One fastener has to clamp an aluminium adapter to a steel cylinder cap and also enclose a moving signal rod, pressure-tight to 0.9 MPa, while letting the rod's magnetic field out to switches beside it. From the adapter's inner floor, up positive: the cap's boss, Ø14, ends at -0.2 mm, with a recess for a 10 x 1 O-ring down to -1.5 mm and an M10 x 1 thread from there to -8.95 mm. The Ø5.7 rod comes up through the thread to 17.3 mm at most; a board with a Ø8.5 hole surrounds it at 12 mm, and the free height ends at 19.8 mm, with only Ø9 free above 18.3 mm. The joint sees a 345 N pull and 2 N m of tipping, and is tightened from above in a Ø23 room. We build 300 units a year.

Stainless 303 is practically non-magnetic, so the rod's field passes through it. It also turns well. The screw is turned from bar, drilled from the threaded end so that the top stays closed, given a milled hexagon and passivated. A flat-bottomed drill finishes the bore: the point of an ordinary one, 1.9 mm long, would break through the 0.9 mm roof.

The upper tube is Ø8 with a 6.2 mm bore. That leaves 0.25 mm round the rod and 0.25 mm to the board's hole. The inside ends at 17.9 mm, 0.6 mm above the rod's highest point.

Tightened with 6 N m, the thread pulls 6 / (0.2 x 0.010) = 3 kN, far above the loads. The weakest section is the relief above the thread, Ø8.7 round the bore: 3000 / 29.3 mm² = 102 MPa. The Ø18 x 2.5 mm collar reaches past the boss, so it presses on the adapter's floor. The hexagon is 10 mm across flats, which leaves room for a socket spanner. The shank ends at -8.8 mm, with 5.8 mm of thread engaged.

The part in FreeCAD (millimetres):

```python
"""Centre screw. Hollow collar screw, closed at the top; its origin is under the collar."""

import math

import FreeCAD as App
import Part
from FreeCAD import Vector

EDGE = 0.3
LEAD = 0.5
M10 = 10
CENTRE_SCREW_L, SHANK_L, SHANK_RELIEF_D, SHANK_RELIEF_W = 8.8, 1.4, 8.7, 1.6
COLLAR_D, COLLAR_T, HEX_AF, HEX_H = 18, 2.5, 10, 2.5  # the collar bridges the cap's pilot
THIMBLE_D, THIMBLE_BORE, THIMBLE_H, THIMBLE_ROOF = 8, 6.2, 18.8, 0.9


def turned(*corners):
    """A turned piece, from (diameter, height) corners."""
    points = [Vector(d / 2, 0, z) for d, z in corners]
    face = Part.Face(Part.makePolygon(points + points[:1]))
    return face.revolve(Vector(0, 0, 0), Vector(0, 0, 1), 360)


def hexagon(across_flats, z, height):
    """A hexagonal prism with a corner on +x."""
    r = across_flats / 2 / math.cos(math.pi / 6)
    points = [Vector(r * math.cos(i * math.pi / 3), r * math.sin(i * math.pi / 3), z) for i in range(6)]
    return Part.Face(Part.makePolygon(points + points[:1])).extrude(Vector(0, 0, height))


body = turned(
    (0, -CENTRE_SCREW_L),
    (M10 - 2 * LEAD, -CENTRE_SCREW_L),
    (M10, -CENTRE_SCREW_L + LEAD),
    (M10, -SHANK_L - SHANK_RELIEF_W),
    (SHANK_RELIEF_D, -SHANK_L - SHANK_RELIEF_W),
    (SHANK_RELIEF_D, -SHANK_L),
    (M10, -SHANK_L),
    (M10, 0),
    (COLLAR_D, 0),
    (COLLAR_D, COLLAR_T),
    (THIMBLE_D, COLLAR_T),
    (THIMBLE_D, THIMBLE_H - LEAD),
    (THIMBLE_D - 2 * LEAD, THIMBLE_H),
    (0, THIMBLE_H),
)
bore = turned(
    (0, -CENTRE_SCREW_L),
    (THIMBLE_BORE + 2 * EDGE, -CENTRE_SCREW_L),
    (THIMBLE_BORE, -CENTRE_SCREW_L + EDGE),
    (THIMBLE_BORE, THIMBLE_H - THIMBLE_ROOF),
    (0, THIMBLE_H - THIMBLE_ROOF),
)
screw = body.fuse(hexagon(HEX_AF, COLLAR_T, HEX_H)).removeSplitter()
screw = screw.cut(bore).removeSplitter()

result = screw
Part.show(result)
```
